Closing a juicer's gearbox from above, this part also guides the spindle as high as possible, because a large fruit pushes the reamer sideways. Heights are from the joint with the case, whose inside is rounded at 39 mm about the spindle and 30 mm about an axle 42.5 mm behind it. A rebate round the case's inner edge is 1.4 mm wide and 1.7 mm deep. The upper bush, 12 × 12 mm with a 16 × 2 mm flange, must have its top at 46.6 mm, inside a deck tower whose bore, 17.2 mm across at 46.2 mm, widens downward by 1° a side; the deck's underside is at 15.5 mm. The 6 mm axle ends at 10.5 mm and its gear at 1 mm, and a 16 mm collar on the spindle, pushed up by 14 N, has to stop at 8 mm. Four 3.5 mm screws, 24 mm fore and aft and 44 mm to each side, hold both halves to the deck, but the box must stay shut before that; 100,000 a year.

Holding the bush high takes a long neck: a 17 mm boss that rises 36.6 mm above the roof's inside and carries the bush in an 11.9 mm press bore at its top. The neck widens downward by 1° a side, as the deck's tower does inside, and fits it with 0.13 mm a side, so the tower backs it against side pushes and centres the drive.

It is moulded in glass-filled nylon V0 with 2.5 mm walls. The roof's inside lies at 8 mm, so it is the collar's upper stop. A second boss takes the axle's end and reaches down to 0.5 mm above its gear, which limits the gear's end play.

A lip, 1.2 mm thick and 1.5 mm deep, enters the case; with 0.2 mm of room there, the cover can settle on the shaft. Two extra ears take small screws that keep the box shut on its own.

The part in FreeCAD (millimetres):

```python
"""Gear cover. Z is the height above the counter; the joint with the case is at SPLIT_Z, 123 mm up."""

import FreeCAD as App
import Part
from FreeCAD import Vector
from math import acos, cos, radians, sin, tan

WALL = 2.5
PLAY = 0.2
DRAFT = 1
FINE_DRAFT = 0.6
SEAL_Z = 170
GEAR_Z = 120
GEAR_W = 8
WEB_H = 5.5
PIN_D = 3
THRUST_H = 8
BUSH_D = 12
BUSH_L = 12
FLANGE_H = 2
BUSH_FIT, BUSH_LEAD, BUSH_BOSS = 0.1, 2.5, 17
PIN_Z = GEAR_Z + WEB_H + PIN_D / 2
BUSH_Z = SEAL_Z - 2 * PLAY
ROOF_Z = PIN_Z + THRUST_H / 2
PINION_T = 11
GEAR_T = 57
SLOW_MODULE = 1.25
MESH_Z = 110
WHEEL_W = 6
AXLE_D = 6
AXLE_Z = 101.5
AXLE_L = 32
AXLE_BOSS = 10
AXLE = Vector(-SLOW_MODULE * (PINION_T + GEAR_T) / 2, 0, 0)
CASE_R, LOBE_R, SPLIT_Z, SPIGOT_W, SPIGOT_H = 39, 30, 123, 1.2, 1.5
EAR_X = 24
EAR_Y = 44
EAR_H = 3
TIE_Y = 46.5
EARS = [(x, y) for x in (-EAR_X, EAR_X) for y in (-EAR_Y, EAR_Y)]
TIES = [(0, -TIE_Y), (0, TIE_Y)]


def slope(angle):
    return tan(radians(angle))


def post(d, root, tip, draft=DRAFT):
    """A boss or a cored hole along Z, d across at its tip and wider toward its root."""
    height = abs(tip - root)
    return Part.makeCone(d / 2 + height * slope(draft), d / 2, height, Vector(0, 0, root), Vector(0, 0, tip - root))


def seat(d, mouth, floor, lead=0.8):
    """A plain bore along Z for a part that is pressed in, with a lead-in at its mouth."""
    start = mouth + (lead if floor > mouth else -lead)
    inward = Vector(0, 0, floor - mouth)
    bore = Part.makeCylinder(d / 2, abs(floor - start), Vector(0, 0, start), inward)
    return bore.fuse(Part.makeCone(d / 2 + 0.4, d / 2, lead, Vector(0, 0, mouth), inward))


def case_outline(off, z):
    """Two arcs and their common tangents, off outside the inner wall of the case."""
    turn = acos((CASE_R - LOBE_R) / AXLE.x)
    large, small = CASE_R + off, LOBE_R + off
    a = Vector(large * cos(turn), -large * sin(turn), z)
    b = Vector(large * cos(turn), large * sin(turn), z)
    c = Vector(AXLE.x + small * cos(turn), small * sin(turn), z)
    d = Vector(AXLE.x + small * cos(turn), -small * sin(turn), z)
    return Part.Wire([
        Part.Arc(a, Vector(large, 0, z), b).toShape(),
        Part.LineSegment(b, c).toShape(),
        Part.Arc(c, Vector(AXLE.x - small, 0, z), d).toShape(),
        Part.LineSegment(d, a).toShape(),
    ])


def case_form(off, end):
    """Gear case or cover, from the joint between them to the height end."""
    inset = abs(end - SPLIT_Z) * slope(DRAFT)
    return Part.makeLoft([case_outline(off, SPLIT_Z), case_outline(off - inset, end)], True, True)


def slot(x, length, width):
    """A bar along Y with round ends, on the joint."""
    r = width / 2
    y = length / 2 - r
    a, b = Vector(x + r, -y, SPLIT_Z), Vector(x + r, y, SPLIT_Z)
    c, d = Vector(x - r, y, SPLIT_Z), Vector(x - r, -y, SPLIT_Z)
    wire = Part.Wire([
        Part.LineSegment(a, b).toShape(),
        Part.Arc(b, Vector(x, y + r, SPLIT_Z), c).toShape(),
        Part.LineSegment(c, d).toShape(),
        Part.Arc(d, Vector(x, -y - r, SPLIT_Z), a).toShape(),
    ])
    return Part.Face(wire).extrude(Vector(0, 0, EAR_H))


def ears():
    bars = slot(-EAR_X, 2 * EAR_Y + 12, 12).multiFuse([
        slot(EAR_X, 2 * EAR_Y + 12, 12),
        slot(0, 2 * TIE_Y + 9, 9),  # for the two screws that keep the box shut
    ])
    for points, r in ((EARS, 1.9), (TIES, 1.6)):
        for x, y in points:
            bars = bars.cut(Part.makeCylinder(r, EAR_H, Vector(x, y, SPLIT_Z)))
    return bars


cover = case_form(WALL, ROOF_Z + WALL)
cover = cover.fuse(ears())
cover = cover.fuse(case_form(SPIGOT_W, SPLIT_Z - SPIGOT_H))
cover = cover.cut(case_form(0, SPLIT_Z - SPIGOT_H))
cover = cover.cut(case_form(0, ROOF_Z))
cover = cover.fuse(post(BUSH_BOSS, ROOF_Z, BUSH_Z - FLANGE_H))  # centres the drive in the deck's tower, and holds the bush close under the reamer
cover = cover.cut(seat(BUSH_D - BUSH_FIT, BUSH_Z - FLANGE_H, ROOF_Z, BUSH_LEAD))
cover = cover.cut(post(BUSH_D + 0.4, ROOF_Z, BUSH_Z - BUSH_L))
cover = cover.fuse(post(AXLE_BOSS, ROOF_Z, MESH_Z + WHEEL_W + GEAR_W + 0.5).translated(AXLE))
cover = cover.fuse(post(AXLE_BOSS, ROOF_Z, AXLE_Z + AXLE_L + WALL).translated(AXLE))
cover = cover.cut(post(AXLE_D + 0.05, SPLIT_Z, AXLE_Z + AXLE_L + 0.7, FINE_DRAFT).translated(AXLE))

result = cover.removeSplitter()
Part.show(result)
```
